- Job: close the underside of a pneumatic piston round a sliding rod, and keep a sensor magnet there.
- Datum: the piston's underside, on the axis.
- Piston seat: Ø15.8 H7, 4 mm deep, then a Ø12.4 bore. The piston is bronze.
- Magnet: ring 20 × 16 × 1.5 mm, against the underside; it is brittle and must not be squeezed.
- Rod: Ø5.96, slides and turns through the middle; airtight, O-ring 5.5 × 1.5.
- A Ø11.8 shaft end reaches up to 1.2 mm below the datum and must not be touched.
- A fixed wall comes as near as 4.8 mm below the datum.
- Air at up to 8 bar from above tries to push the collar out.
- It must not short the magnet's field.
- Yearly need: 600.

Air acts on the seat's area less the rod: 168 mm² × 0.8 MPa = 134 N outwards. A press fit takes that without screws, for which there is no room. The spigot is Ø15.85 h7, so it sits 0.014 to 0.05 tight in the H7 seat, and sealant closes the leak path.

I turn it from brass, which is non-magnetic and cuts cleanly. Spigot and bores come from one chucking, so the rod seal runs true to the seat.

The spigot is 5.6 long: 4 in the piston and 1.6 through the magnet. It bottoms with 0.1 left over, so the magnet is held but not pinched. A 2.9 mm flange of Ø20 carries the magnet and ends 4.5 below the datum. Inside, the cup's floor lies 1.4 below the datum, 0.2 clear of the shaft. The 3.1 mm floor holds the O-ring groove, and its 6.2 hole clears the rod.

The model, in CadQuery:

```python
"""Magnet collar. A cup, pressed into the swivel piston with sealant: it shuts its bore, seals on the rod and keeps the ring magnet. Origin: its foot."""

import cadquery as cq

LEAD = 0.3          # lead-in of bores, spigots and shaft ends
PRESS = 0.05        # interference of the magnet collar, h7 in H7: air pushes it out of its seat
THICK_WIDTH = 2.0
ROD_WAY = 6.2
MAGNET_H = 1.5
PISTON_BORE = 12.4
COLLAR_SEAT_D, COLLAR_SEAT_H, COLLAR_H, COLLAR_FLOOR = 15.8, 4, 2.9, 3.1     # with the piston at the bore's end, the floor clears the shaft by 0.2
SWIVEL_MAGNET_D = 20
COLLAR_DROP = COLLAR_H + MAGNET_H + 0.1                     # under the piston; the spigot bottoms before the magnet is pinched
GLAND_THREAD_PILOT = 8.5        # of a thread on another part; used here as the floor diameter of the O-ring groove


def half_section(points):
    """The (radius, z) outline of a turned piece, ready to revolve about Z."""
    return cq.Workplane("XZ").polyline(points).close()


def groove(d, floor_d, z, width):
    """The four corners of an O-ring groove in a (radius, z) outline, from z upward."""
    return [(d / 2, z), (floor_d / 2, z), (floor_d / 2, z + width), (d / 2, z + width)]


def rod_way(z0, z1, seal_z):
    """The rod's bore from z0 up to z1, with lead-ins and the groove of its O-ring."""
    r = ROD_WAY / 2
    return [(r + LEAD, z0), (r, z0 + LEAD), *groove(ROD_WAY, GLAND_THREAD_PILOT, seal_z, THICK_WIDTH), (r, z1 - LEAD), (r + LEAD, z1)]


def bar_outline(d, z0, z1, edge=LEAD):
    """The outside of a round from z0 up to z1, chamfered at both ends."""
    return [(d / 2 - edge, z0), (d / 2, z0 + edge), (d / 2, z1 - edge), (d / 2 - edge, z1)]


COLLAR_TOP = COLLAR_DROP + COLLAR_SEAT_H
COLLAR_SPIGOT_D = COLLAR_SEAT_D + PRESS
COLLAR_ROD_SEAL_Z = (COLLAR_FLOOR - THICK_WIDTH) / 2
COLLAR_OUTLINE = [*bar_outline(SWIVEL_MAGNET_D, 0, COLLAR_H), (COLLAR_SPIGOT_D / 2, COLLAR_H), *bar_outline(COLLAR_SPIGOT_D, 0, COLLAR_TOP)[2:]]

collar = half_section([*COLLAR_OUTLINE, (PISTON_BORE / 2, COLLAR_TOP), (PISTON_BORE / 2, COLLAR_FLOOR), (ROD_WAY / 2, COLLAR_FLOOR),
                       *rod_way(0, COLLAR_FLOOR, COLLAR_ROD_SEAL_Z)[-3::-1]]).revolve(360, (0, 0, 0), (0, 1, 0))

result = collar
```
